- Keeps water that runs into a drone's battery bay from creeping under the cover, toward the electronics.
- Datum: the middle of the battery contacts, on top of their plastic block; x across, y rearward.
- The block's flat top reaches x = ±53 and from y = -34 to 21.
- The bay's wall, 2.4 mm thick, ends 1.6 mm above that top. Its inner faces lie at x = ±49 and y = -24, with 8 mm corner radii. It has no wall at the rear, where the bay drains.
- The battery's plug-in shelf comes down inside, to x = ±47.5 and y = -22, at each battery change.
- The cover is put on from above and may come off for repair. It is a 2.4 mm plastic shell; near the bay two M4 screws hold it down, at x = ±163 and y = 2, and so, lightly, does a rubber ring stretched on the radar's housing, which reaches back to y = -33.
- Rain, hosing, fertilizer; 0 to 40 °C.
- 20,000 a year.

A flat gap of constant height needs only a flat gasket. EPDM stands water, weather and fertilizer, and a steel-rule die cuts the shape from sheet in one stroke.

- The sheet is soft closed-cell EPDM sponge, 2 mm thick. The 1.6 mm gap presses it by a fifth, enough to seal without lifting the cover: 165 mm of the 2.4 mm wall edge bears on it, some 400 mm², and at 35 kPa at most it pushes up with 14 N. Solid EPDM of 60 Shore A would push with 0.7 MPa, about 280 N, and bow the cover up between its screws.
- The strip is 4 mm wide, from x = 48.5 to 52.5 on each side. It covers the 2.4 mm wall edge with 0.5 mm to spare inside and 1.1 mm outside, so the cover may sit slightly off.
- Its inner edge stays 1 mm clear of the battery's shelf at the sides and 1.5 mm in front, so a battery change doesn't rub it.
- It is a U, open at the rear and ending at y = 11. A closed ring would dam the bay's drain.
- It is glued to the block, so it stays in place when the cover is lifted.

CAD program (CadQuery, mm):

```python
"""Bay seal. Between the connector and the walls of the nose's bay, which drains to the rear.
The brief's datum lies at y = -188 here; x, z and the directions agree."""

import cadquery as cq

BEAM_Y = -188  # the y of the brief's datum
BAY_W = 98
BAY_FRONT = -212
BAY_SEAL_T = 2
SEAL_REAR = BEAM_Y + 11


def pad(w, front, r):
    """A plate from front to the seal's rear end, with its front corners rounded."""
    return (
        cq.Workplane("XY", origin=(0, front, 0))
        .box(w, SEAL_REAR - front, BAY_SEAL_T, centered=(True, False, False))
        .edges("|Z")
        .edges("<Y")
        .fillet(r)
    )


result = pad(BAY_W + 7, BAY_FRONT - 3.5, 11.5).cut(pad(BAY_W - 1, BAY_FRONT + 0.5, 7.5))
```
